This shell tops a small indoor robot, guards its two tracks and carries a panning head on which somebody may lean with 100 N. In millimetres from the robot's centre and the floor, 29 wide tracks 44.5 out run at 19 radius round axles 42 fore and aft and 19 up, beside covers 32 high; the head's bowl, 56 in radius, centred 67 up and flat 25 below that, turns on a journal 24 wide from 41.2 to 44.5, with a bush between whose flange, 60 wide and 0.8 thick, carries the bowl on the shell, and under a gear with a 12.6 spigot and, at 8.8 radius, three 2.4 holes, one straight aft, and a key pin 2 wide 60° towards the right. The bowl's screws, 32 fore and aft and 27.5 out, are driven from below. A harness 2.8 thick, with a plug 8.75 by 4.15, runs between board and head through the journal. Underneath, walls end 39.4 up with inner faces 25.5 out, 25 ahead and 46.3 behind, and a board topped at 27.9 has 2.4 holes 22.5 out, 16 ahead and 33 behind; 40,000 a year.

The shell must cover both tracks and carry 100 N at its middle. At this volume I mould it in ABS, in one piece.

Each track gets a capsule-shaped pod, 38 mm wide with 1.8 mm walls, cut off 20 mm above the floor so that the track is free below. Only its inner cheek hangs lower, beyond the deck's ends, to 4.2 mm above the floor. A 1.7 mm deck joins the pods, with a socket 0.8 mm clear of the head's bowl. The journal is hollow to pass the harness, which two pins under the deck grip, and since a solid post would sink. Four 6.6 mm deck holes admit a screwdriver. Three bosses inside the journal take the gear's screws, and a hole between two of them takes the key pin.

Under the deck, ribs 5.5 mm deep run to four bosses that reach down to the board and clamp it, so the same four screws hold board and shell. The ribs' sloped ends guide the shell between the lower walls. The deck stands 0.1 mm above those walls and lands on them when somebody leans.

CAD program (build123d, mm):

```python
"""Upper hull, about the robot's centre on the floor. It faces -x; its right side is +y."""

import functools
import math
from build123d import *

WALL, DRAFT = 1.8, 0.6
DOWN = (Align.CENTER, Align.CENTER, Align.MAX)
SIDES = (-1, 1)
AXLE_X, AXLE_Z = 42, 19
POD_Y, POD_HALF, POD_R, POD_SHOULDER, RIM_Z = 44.5, 19, 30, 12, 20
POD_IN, POD_OUT = POD_Y - POD_HALF, POD_Y + POD_HALF
DECK_X, DECK_Z, DECK_T, LIP_Z, LIP_FOOT, LIP_T = 48.4, 41.2, 1.7, 34.2, -46.5, 1.3
DECK_UNDER = DECK_Z - DECK_T
CHEEK_RING_R, CHEEK_PROUD = 19, 0.6
DECK_RIB_T, DECK_RIB_H, PILOT_RIBS_X, HULL_PLAY = 1.1, 5.5, (-4, 21), 0.2
NECK_D, CLIP_X, CLIP_D, CLIP_H = 2.8, -13.5, 2, 6.5  # the neck harness and the two pins that grip it
HULL_SIDE = POD_IN + WALL
PANEL_X = 48.1
BULKHEAD_X = -26.3
BULKHEAD_T = 1.3
HULL_SCREWS = [(x, side * 22.5) for x in (-16, 33) for side in SIDES]
DISC_R = 16
HEAD_Z, HEAD_R, HEAD_WALL, COLLAR_DEPTH, COLLAR_CURL = 67, 56, 2.1, 25, 11
HEAD_GAP = HEAD_Z - COLLAR_DEPTH - DECK_Z
COLLAR_FLOOR = HEAD_WALL - COLLAR_DEPTH
DOME_SCREWS = [(end * 32, side * 27.5) for end in SIDES for side in SIDES]
POST_R = 12
NECK_R = 6.3
SUN_Z = COLLAR_FLOOR + 0.4
SUN_SCREW_R, SUN_SCREWS, SUN_KEY_D = 8.8, 3, 2
BOARD_T = 1.2
POWER_Z = 26.7
POWER_TOP = POWER_Z + BOARD_T
PILOT = 1.7
BOSS = 4.4


def lean(height, angle=DRAFT):
    return abs(height) * math.tan(math.radians(angle))


def polar(radius, angle):
    return radius * math.cos(math.radians(angle)), radius * math.sin(math.radians(angle))


def side_plane(y):
    """Its x and y are the robot's x and z; its normal is -y."""
    return Plane.XZ.offset(-y)


def bore(diameter, depth):
    """A straight hole down from the present locations."""
    Cylinder(diameter / 2, depth, align=DOWN, mode=Mode.SUBTRACT)


def pilot(diameter, depth):
    """A drafted hole for a tapping screw, down from the present locations."""
    Cone(diameter / 2 - lean(depth), diameter / 2, depth, align=DOWN, mode=Mode.SUBTRACT)


SUN_HOLES = [polar(SUN_SCREW_R, 360 * k / SUN_SCREWS) for k in range(SUN_SCREWS)]
SUN_KEY = polar(SUN_SCREW_R, 180 / SUN_SCREWS)


@functools.cache
def pods(inset=0.0):
    """Both track pods as solids: capsules with flat sides and round shoulders."""
    with BuildPart() as pod:
        with BuildSketch(Plane.YZ) as section:
            Circle(POD_R - inset)
            Rectangle(2 * (POD_HALF - inset), 3 * POD_R, mode=Mode.INTERSECT)
            fillet(section.vertices(), POD_SHOULDER - inset)
        extrude(amount=AXLE_X, both=True)
        for end in SIDES:
            with BuildSketch(Plane.YZ.offset(end * AXLE_X)):
                add(section.sketch_local)
                split(bisect_by=Plane.XZ, keep=Keep.BOTTOM)
            revolve(axis=Axis((end * AXLE_X, 0, 0), (0, end, 0)), revolution_arc=180)
    return [Pos(0, side * POD_Y, AXLE_Z) * pod.part for side in SIDES]


@functools.cache
def bowl(grow=0.0):
    """The lower half of the head, flattened below, about the head's centre."""
    radius, depth, curl = HEAD_R + grow, COLLAR_DEPTH + grow, COLLAR_CURL + grow
    angle = math.degrees(math.asin((depth - curl) / (radius - curl)))
    flat = polar(radius - curl, angle)[0]
    with BuildPart() as ball:
        with BuildSketch(Plane.XZ.rotated((0, 0, 115))):
            with BuildLine():
                Polyline((radius, 0), (0, 0), (0, -depth), (flat, -depth))
                RadiusArc((flat, -depth), polar(radius, -angle), -curl)
                RadiusArc(polar(radius, -angle), (radius, 0), -radius)
            make_face()
        revolve(axis=Axis.Z)
    return ball.part


@functools.cache
def hull_gap():
    """The room between the pods' ends, up to the deck's top."""
    with BuildPart() as gap:
        with BuildSketch(side_plane(0)):
            Polygon((-DECK_X - lean(DECK_Z), 0), (DECK_X + lean(DECK_Z), 0), (DECK_X, DECK_Z), (-DECK_X, DECK_Z), align=None)
        extrude(amount=POD_Y, both=True)
    return gap.part


def cover_notch():
    with BuildSketch(side_plane(0)) as notch:
        with Locations((0, AXLE_Z)):
            SlotCenterToCenter(2 * AXLE_X, 2 * DISC_R + 0.2)
    return notch.sketch


post_top = HEAD_Z + SUN_Z
with BuildPart() as room:
    add(pods(WALL))
    add(Pos(0, 0, HEAD_Z) * bowl(HEAD_GAP + DECK_T), mode=Mode.SUBTRACT)
with BuildPart() as cheeks:  # the pods' inner cheeks, drafted both ways from the rim
    with BuildSketch(Plane.YZ):
        face, top = POD_IN - CHEEK_PROUD, AXLE_Z + CHEEK_RING_R
        Polygon((face + lean(RIM_Z - 2), 2), (HULL_SIDE - 0.4, 2), (HULL_SIDE - 0.02, top), (face + lean(top - RIM_Z), top), (face, RIM_Z), align=None)
        mirror(about=Plane.YZ)
    extrude(amount=AXLE_X + POD_R, both=True)
    with BuildSketch(side_plane(0)):  # above the rim each stands out of its pod as a ring
        hubs = [(end * AXLE_X, AXLE_Z) for end in SIDES]
        with Locations(*hubs):
            Circle(CHEEK_RING_R)
        Rectangle(4 * AXLE_X, 2 * RIM_Z, mode=Mode.SUBTRACT)
        with Locations(*hubs):
            Circle(DISC_R + 0.3)
    extrude(amount=POD_Y, both=True, mode=Mode.INTERSECT)
    add(hull_gap(), mode=Mode.SUBTRACT)
with BuildPart() as lip:  # the deck's hollow front lip, between the lower hull's walls
    with BuildSketch(side_plane(0)):
        with BuildLine():
            nose, foot = (-DECK_X - lean(DECK_T), DECK_UNDER), (LIP_FOOT, LIP_Z)
            Polyline(foot, (LIP_FOOT + LIP_T, LIP_Z), (LIP_FOOT + LIP_T + lean(DECK_UNDER - LIP_Z), DECK_UNDER), nose)
            SagittaArc(nose, foot, 0.4)
        make_face()
    extrude(amount=POD_IN, both=True)
    with BuildSketch(Plane.XY.offset(DECK_UNDER)):
        Rectangle(4 * DECK_X, 2 * (POD_IN - HULL_PLAY))
    extrude(amount=LIP_Z - DECK_UNDER, taper=DRAFT, mode=Mode.INTERSECT)
with BuildPart() as ribs:  # they carry the head's load to the bosses, and their sloped ends lead the top into the lower hull
    half, low = HULL_SCREWS[1][1], DECK_UNDER - DECK_RIB_H
    front, back, wall = BULKHEAD_X + BULKHEAD_T + HULL_PLAY, PANEL_X - WALL - HULL_PLAY, POD_IN - HULL_PLAY
    with BuildSketch(Plane.XY.offset(DECK_UNDER)):
        for side in SIDES:
            with Locations((0, side * half)):
                Rectangle(2 * DECK_X, DECK_RIB_T)
            with Locations([(x, side * (half + POD_IN) / 2) for x in PILOT_RIBS_X]):
                Rectangle(DECK_RIB_T, POD_IN - half)
    extrude(amount=-DECK_RIB_H, taper=DRAFT)
    with BuildSketch(side_plane(0)):
        Polygon((front, DECK_UNDER), (front + lean(3), DECK_UNDER - 3), (front + 1.5, low), (back - 3, low), (back, DECK_UNDER), align=None)
    extrude(amount=POD_IN, both=True, mode=Mode.INTERSECT)
    with BuildSketch(Plane.YZ):
        Polygon((0, low), (wall - 1, low), (wall - lean(4), DECK_UNDER - 4), (wall, DECK_UNDER), (0, DECK_UNDER), align=None)
        mirror(about=Plane.YZ)
    extrude(amount=DECK_X, both=True, mode=Mode.INTERSECT)
with BuildPart() as hull:
    add(pods())
    add(hull_gap())
    add(Pos(0, 0, HEAD_Z) * bowl(HEAD_GAP), mode=Mode.SUBTRACT)  # the head's socket
    add(room.part, mode=Mode.SUBTRACT)
    split(bisect_by=Plane.XY.offset(RIM_Z))
    extrude(cover_notch(), amount=POD_OUT + 1, both=True, mode=Mode.SUBTRACT)
    with BuildSketch(side_plane(0)):  # room under the deck
        Polygon((-DECK_X - lean(DECK_Z), 0), (DECK_X + lean(DECK_Z), 0), (DECK_X + lean(DECK_T), DECK_UNDER), (-DECK_X - lean(DECK_T), DECK_UNDER), align=None)
    extrude(amount=POD_Y, both=True, mode=Mode.SUBTRACT)
    add([cheeks.part, lip.part, ribs.part])
    with Locations((0, 0, post_top)):  # hollow journal of the pan axis
        Cylinder(POST_R, post_top - DECK_UNDER, align=DOWN)
        chamfer(hull.edges(Select.LAST).group_by(Axis.Z)[-1], 0.4)
        bore(2 * NECK_R + 0.1, 10)
        with Locations(SUN_KEY):  # the pan gear fits one way only
            bore(SUN_KEY_D + 0.2, 3)
    with Locations((0, 0, post_top - DECK_T)):
        bore(2 * (POST_R - DECK_T), 5)
        with Locations(*SUN_HOLES):
            Cone(BOSS / 2, BOSS / 2 + lean(5.1), 5.1, align=DOWN)
    with Locations([(x, y, post_top) for x, y in SUN_HOLES]):
        bore(PILOT, 5.8)
    with Locations([(x, y, DECK_UNDER) for x, y in HULL_SCREWS]):  # bosses that clamp the power board
        Cone(BOSS / 2, BOSS / 2 + lean(DECK_UNDER - POWER_TOP), DECK_UNDER - POWER_TOP, align=DOWN)
    with Locations([(CLIP_X, side * (NECK_D + CLIP_D - 0.1) / 2, DECK_UNDER) for side in SIDES]):  # the neck harness's clip
        Cone(CLIP_D / 2, CLIP_D / 2 + lean(CLIP_H), CLIP_H, align=DOWN)
    with Locations([Location((x, y, POWER_TOP), (180, 0, 0)) for x, y in HULL_SCREWS]):
        pilot(PILOT, DECK_UNDER - POWER_TOP)
    with Locations([(x, y, DECK_Z + 1) for x, y in DOME_SCREWS]):  # the driver's way to the bowl's screws
        bore(6.6, 6)

result = hull.part
```
